- Upper half of a clamp on a golf trolley's handle; it also carries a tilting umbrella holder.
- Datum: centre of the handle's section, with x across the handle and z square to it.
- Handle: straight flat oval tube, 36 × 20 mm, ends rounded to 9.8 mm.
- Lower half: ends at z = −0.4. Two M4 × 40 cap screws at x = ±23 pull the halves together; their locking nuts, 5 mm high, seat at z = −8.5.
- Umbrella holder: pivots about an axis along x at z = 15. It meshes at x = 37 through 18 face teeth with 30° flanks, from 6.3 to 10 mm radius.
- Pivot: an M6 stud enters from +x. It needs a fixed M6 nut, 10 mm across flats, with its near face at x = 33.2.
- No rated wind load; sun and rain.
- 3,000 a year.

Teeth, nut seat and saddle in one piece call for a moulding, and glass-filled nylon is stiff enough for small teeth outdoors.

The body is a hollow box, 65 × 28 mm with 2.5 mm walls, open toward the handle so that the core draws out. Its two cross walls are cut to the oval and grip the tube at both edges. It starts at z = 0.4, which leaves a 0.8 mm gap to the lower half for the screws to close.

The top is at z = 26. From there to the far side of the nuts is 39.5 mm, just inside the 40 mm screws.

The end wall at x = 36 carries the teeth; a side core forms them, and the 6.4 mm stud hole is drilled. Behind it two ribs take the M6 nut, 9.93 mm apart at the axis, and a third rib above stops it at the right height. Between plain ribs a full 10 mm nut would get 0.07 mm of press, but M6 nuts go down to 9.78 mm: such a nut would be 0.15 mm loose, and could drop out when the stud is out. So the inner face of each of the two ribs has a crush rib 0.15 mm high, which gives the smallest nut 0.15 mm of press and a full one 0.37 mm, of which the crush ribs can take up 0.3 mm. They run from z = 12 up to the roof at z = 23.5; if they ended lower, the core would tear them off on its way out. The third rib runs on to x = 26 and joins the screw boss; if it began at x = 27.2, like the other two, it would stop 0.14 mm short of the boss and leave a blade in the core too thin to make. The upper edges are rounded to 9.5 mm.

CAD program (build123d, mm):

```python
"""Accessory clamp."""

from collections import namedtuple
from math import radians, tan
from build123d import *

DRAFT = 1
Bore = namedtuple("Bore", "at along d depth tap", defaults=[None])
OVAL_THICK = 20
OVAL_R = 9.8
HANDLE_WIDTH = 36
TOOTH_TIP = 0.65
DISC_Z = (1, 4)
CLAMP_WIDTH = 28
CLAMP_WALL = 2.5
CLAMP_GAP = 0.4
CLAMP_SCREW_X = 23
CLAMP_SPAN = (-29, 36)
CLAMP_HEIGHT = 26
UMBRELLA_PIVOT_Z = 15
UMBRELLA_TEETH = (18, 6.3, 10)
CUT = Mode.SUBTRACT
BOTH = (1, -1)


def facing(origin, z_dir, x_dir=None):
    return Location(Plane(origin=origin, x_dir=x_dir, z_dir=z_dir))


def rounded(width, height, radius, wall=0, plane=Plane.XY):
    with BuildSketch(plane) as sketch:
        RectangleRounded(width, height, radius)
        if wall:
            RectangleRounded(width - 2 * wall, height - 2 * wall, max(radius - wall, 0.2), mode=CUT)
    return sketch.sketch


def outline(points, plane=Plane.XZ):
    with BuildSketch(plane) as sketch:
        with BuildLine():
            Polyline(*points, close=True)
        make_face()
    return sketch.sketch


def post(d, z0, z1, draft=DRAFT, at=(0, 0)):
    """A drafted boss or core pin, d across at z0 and narrowing toward z1."""
    height = abs(z1 - z0)
    return Solid.make_cone(d / 2, d / 2 - height * tan(radians(draft)), height, Plane((*at, z0), (1, 0, 0), (0, 0, z1 - z0)))


def slab(width, length, z0, z1, draft=DRAFT, at=(0, 0), radius=0):
    """A drafted rib or pocket, of that size at z0 and narrowing toward z1."""
    with BuildPart() as block:
        for z, lean in ((z0, 0), (z1, abs(z1 - z0) * tan(radians(draft)))):
            with BuildSketch(Plane.XY.offset(z)), Locations(at):
                if radius:
                    RectangleRounded(width - 2 * lean, length - 2 * lean, radius - lean)
                else:
                    Rectangle(width - 2 * lean, length - 2 * lean)
        loft(ruled=True)
    return block.part


def drilled(bores):
    """What the drills and taps take away; threads are plain, at the major diameter."""
    cutters = []
    for bore in bores:
        r, tip = bore.d / 2, bore.d * 0.3
        mouth = [(bore.tap.d / 2, -1), (bore.tap.d / 2, bore.tap.depth), (r, bore.tap.depth)] if bore.tap else [(r, -1)]
        with BuildPart() as cutter:
            revolve(outline([(0, -1), *mouth, (r, bore.depth), (0, bore.depth + tip)]))
        cutters.append(facing(bore.at, bore.along) * cutter.part.solid())
    return cutters


def face_teeth(count, inner, outer):
    """Teeth with 30 degree flanks that mesh about the plane z = 0 and stand on a face above it"""
    flank = tan(radians(30))

    def section(r):
        width = r * tan(radians(90 / count))
        return outline([(side * (width + z * flank), z) for side, z in ((-1, DISC_Z[0]), (1, DISC_Z[0]), (1, -TOOTH_TIP), (-1, -TOOTH_TIP))], Plane.YZ.offset(r))

    with BuildPart() as tooth:
        loft([section(inner), section(outer)])
    return [tooth.part.solid().rotate(Axis.Z, k * 360 / count) for k in range(count)]


def span_slab(span, width, z0, z1, inset=0, radius=4):
    return slab(span[1] - span[0] - 2 * inset, width - 2 * inset, z0, z1, at=(sum(span) / 2, 0), radius=radius - inset)


def handle_way():
    with BuildPart() as way_:
        extrude(rounded(HANDLE_WIDTH, OVAL_THICK, OVAL_R, plane=Plane.XZ), CLAMP_WIDTH, both=True)
    return way_.part


CLAMP_SCREWS = [(side * CLAMP_SCREW_X, 0) for side in BOTH]
PIVOT_NUT_X = CLAMP_SPAN[1] - CLAMP_WALL - 0.3
CLAMP_BORES = [Bore((CLAMP_SPAN[1], 0, UMBRELLA_PIVOT_Z), (-1, 0, 0), 6.4, 4)]


def clamp_body(inset=0):
    with BuildPart() as body:
        add(span_slab(CLAMP_SPAN, CLAMP_WIDTH, CLAMP_GAP, CLAMP_HEIGHT - inset, inset, 0 + inset))
        fillet(body.edges().group_by(Axis.Z)[-1].filter_by(Axis.X), 9.5 - inset)
    return body.part


def clamp_room():
    """The hollow round the screw bosses, two ribs that take an M6 nut between them, and a third rib, joined to the boss, that stops it"""
    trap = [slab(8, 2.2, CLAMP_HEIGHT, 6, 0.5, (PIVOT_NUT_X - 2, side * 5.97)) for side in BOTH]
    trap += [slab(1, 2.2, CLAMP_HEIGHT, 12, 0.5, (PIVOT_NUT_X - 2.6, side * 5.82)) for side in BOTH]  # crush ribs, 0.15 proud, up to the roof
    trap += [slab(9.2, 2.2, CLAMP_HEIGHT, UMBRELLA_PIVOT_Z + 5.8, 0.5, (PIVOT_NUT_X - 2.6, 0))]
    return clamp_body(CLAMP_WALL) - [*[post(8.2, CLAMP_HEIGHT, 0, 0.5, at) for at in CLAMP_SCREWS], *trap]


with BuildPart() as clamp:
    add(clamp_body())
    mesh = facing((CLAMP_SPAN[1] + DISC_Z[0], 0, UMBRELLA_PIVOT_Z), (-1, 0, 0), (0, 0, 1))
    add([mesh * solid for solid in (post(2 * UMBRELLA_TEETH[2] + 1, DISC_Z[0] + 1, DISC_Z[0]), *face_teeth(*UMBRELLA_TEETH))])
    add(clamp_room(), mode=CUT)
    add(handle_way(), mode=CUT)
    add([post(4.8, CLAMP_HEIGHT, 0, 0.5, at) for at in CLAMP_SCREWS], mode=CUT)
    add(drilled(CLAMP_BORES), mode=CUT)

result = clamp.part
```
